Between the two end blocks of a linear axis, 720 mm apart, the middle of the top must be closed against falling dust and chips. Heights are from the machine bed, widths from the mid-plane. The top is flush at 49.5 mm. The carriage travels beneath: its deck reaches 41.5 mm, with a ridge 13 mm wide up to 46. On each side a 12 mm slot, centred at 33 mm, stays open for the carriage's ribs, and a sealing strip 15 × 1 mm, 45.5 to 46.5 up, needs its inner edge guided. Each end block offers two 4 mm pins at ±7 mm, 45 up and standing out 5 mm, and M4 screws at ±20, 46 up. Nothing may be set on it. It must drop in from above after the blocks are fixed. The yearly need is 1,000.

A constant section 720 mm long, a thousand times a year, is extrusion work: 6061-T6, sawn, milled at ends and edges, anodised.

The section is two bars, 7 mm deep, joined by a 2.5 mm skin. The skin passes 1 mm over the carriage's ridge; the bars give stiffness and solid metal for the M4 threads. Held only at its ends, it sags about 0.3 mm under its own weight, within the 1 mm gap.

The edges are milled to ±27 mm, so the slots do not depend on the die. Grooves 2.1 deep and 1.6 high guide the 1 mm strips with play.

It is 0.1 mm shorter than the gap, so it drops in. A pocket 9 mm long under each end fits over both pins with 0.06 mm of play across, and the skin rests on them. That sets its place before the screws go in. Small chamfers on the lower end edges lead it down.

The model, in OpenSCAD:

```openscad
// Centre cover.

$fn = 96;

HEIGHT = 49.5;
LENGTH = 720;
TRACK = 33;  // rails, ribs and strips lie this far to each side
PORT_SIZE = 4;
CORE = 3.3;  // tap drill
PITCH = 0.7;
LEAD_IN = 0.4;
POCKET_R = 3.2;  // milled inside corners
SLOT_W = 12;
SLOT_STOCK = 0.5;  // lips, cover edges and rib flanks are milled, so the running gaps don't depend on the dies
LIP_Z = 42.5;
DIE_R = 0.4;
GUIDE_H = 1.6;  // labyrinth grooves for the strips' edges
GUIDE_DEEP = 2.1;
PORT_Z = 46;
PORT_THREAD = 16;
DOWEL_D = 4;
COVER_T = 2.5;
COVER_PORT_X = 20;
COVER_BOSS_X = 8;
COVER_PLAY = 0.1;  // shorter than the gap between the end blocks
COVER_DOWEL_X = 7;  // each end drops over two dowels of its block
COVER_SEAT_L = 9;
COVER_SEAT_PLAY = 0.06;
STRIP_T = 1;
STRIP_TOP = 46.5;
SIDES = [-1, 1];
COVER_X = TRACK - SLOT_W / 2;
STRIP_Z = STRIP_TOP - STRIP_T;  // underside of the sealing strips
COVER_SEAT_W = 2 * COVER_DOWEL_X + DOWEL_D + COVER_SEAT_PLAY;
eps = 0.01;

function both_halves(half) =
    concat(half, [for (i = [len(half) - 1 : -1 : 0]) [-half[i][0], half[i][1]]]);

// A blind thread along +y, drilled three pitches deeper.
module tapped(size, deep) {
    rotate([-90, 0, 0]) translate([0, 0, -eps]) {
        cylinder(d = size, h = deep + eps);
        cylinder(d = CORE, h = deep + 3 * PITCH + eps);
    }
}

// The cover as extruded, with stock on its edges.
module cover_section() {
    guide = STRIP_Z + (STRIP_T - GUIDE_H) / 2;
    edge = COVER_X + SLOT_STOCK;
    half = [
        [COVER_BOSS_X, HEIGHT - COVER_T], [COVER_BOSS_X, LIP_Z],
        [edge, LIP_Z], [edge, guide],
        [COVER_X - GUIDE_DEEP, guide], [COVER_X - GUIDE_DEEP, guide + GUIDE_H],
        [edge, guide + GUIDE_H], [edge, HEIGHT]
    ];
    offset(r = -DIE_R) offset(delta = DIE_R)
        offset(r = DIE_R) offset(delta = -DIE_R)
            polygon(both_halves(half));
}

// Places a cutter, drawn with the end face at y = 0 and the cover towards +y, at both ends.
module at_ends() {
    translate([0, COVER_PLAY / 2, 0]) children();
    translate([0, LENGTH - COVER_PLAY / 2, 0]) mirror([0, 1, 0]) children();
}

module seat() {
    linear_extrude(HEIGHT - COVER_T)
        offset(r = POCKET_R)
            square([COVER_SEAT_W - 2 * POCKET_R, 2 * COVER_SEAT_L - 2 * POCKET_R], center = true);
}

module lead_in() {
    rotate([90, 0, 90])
        linear_extrude(2 * COVER_X + 2 * eps, center = true)
            polygon([
                [-eps, LIP_Z - eps],
                [LEAD_IN + eps, LIP_Z - eps],
                [-eps, LIP_Z + LEAD_IN + eps]
            ]);
}

difference() {
    translate([0, LENGTH - COVER_PLAY / 2, 0])
        rotate([90, 0, 0])
            linear_extrude(LENGTH - COVER_PLAY)
                intersection() {
                    cover_section();
                    translate([-COVER_X, 0]) square([2 * COVER_X, 2 * HEIGHT]);
                }
    at_ends() {
        seat();
        // Lead-ins along the lower edges of its ends
        lead_in();
        for (s = SIDES)
            translate([s * COVER_PORT_X, 0, PORT_Z]) tapped(PORT_SIZE, PORT_THREAD);
    }
}
```
